Each channel of a fourteen-channel air-displacement pipette needs a piston that moves 1,000 µl in 26 mm; with 300 instruments a year that makes 4,200. Heights count from the floor of the seal's gland at the top of the barrel: the gland is 9.6 mm wide and holds an O-ring of 7 x 1.5 mm, and the barrel's 7.3 mm bore ends 63 mm below. The piston hangs in a driving bar, in a pocket 10.5 mm wide and 3.7 mm deep that must also leave 0.7 mm for a spring washer; the pocket's floor, with a 7.4 mm hole, is 49.3 mm up at zero and travels 32 mm up and 27 mm down. Drag is about 8 N, and only air and vapour reach the piston.

The volume sets the diameter: 7 mm gives 38.5 mm², and 26 mm of that is 1,000 µl. It also fits the O-ring, which is squeezed by (1.5 - 1.3) / 1.5 = 13%.

Stainless 303 turns easily and resists damp air. After turning, the shank is ground, because it slides in the seal over its length and any groove would leak.

The length of 87 mm follows from both ends of travel. Fully raised, the piston's end is 2.7 mm below the gland floor, so the O-ring still grips the full diameter. Fully lowered, it stops 1.3 mm above the bottom of the bore.

The end tapers by 0.6 mm in radius over 2 mm, to enter the O-ring without cutting it. At the top, a plain head of 10 x 3 mm rests in the pocket and leaves the 0.7 mm for the washer. The piston needs no thread and can find its own centre.

CAD program (FreeCAD, mm):

```python
"""Plunger. Here z counts up from its lower end, which at zero travel is 34.7 mm below the gland floor."""

import FreeCAD as App
import Part
from FreeCAD import Vector

PLUNGER_D = 7
PLUNGER_L = 87
PLUNGER_HEAD = (10, 3)
PLUNGER = [(0, 0), (PLUNGER_D / 2 - 0.6, 0), (PLUNGER_D / 2, 2), (PLUNGER_D / 2, PLUNGER_L - PLUNGER_HEAD[1]), (PLUNGER_HEAD[0] / 2, PLUNGER_L - PLUNGER_HEAD[1]), (PLUNGER_HEAD[0] / 2, PLUNGER_L), (0, PLUNGER_L)]

points = [Vector(r, 0, z) for r, z in PLUNGER]
profile = Part.Face(Part.makePolygon(points + points[:1]))

result = profile.revolve(Vector(0, 0, 0), Vector(0, 0, 1), 360)
Part.show(result)
```
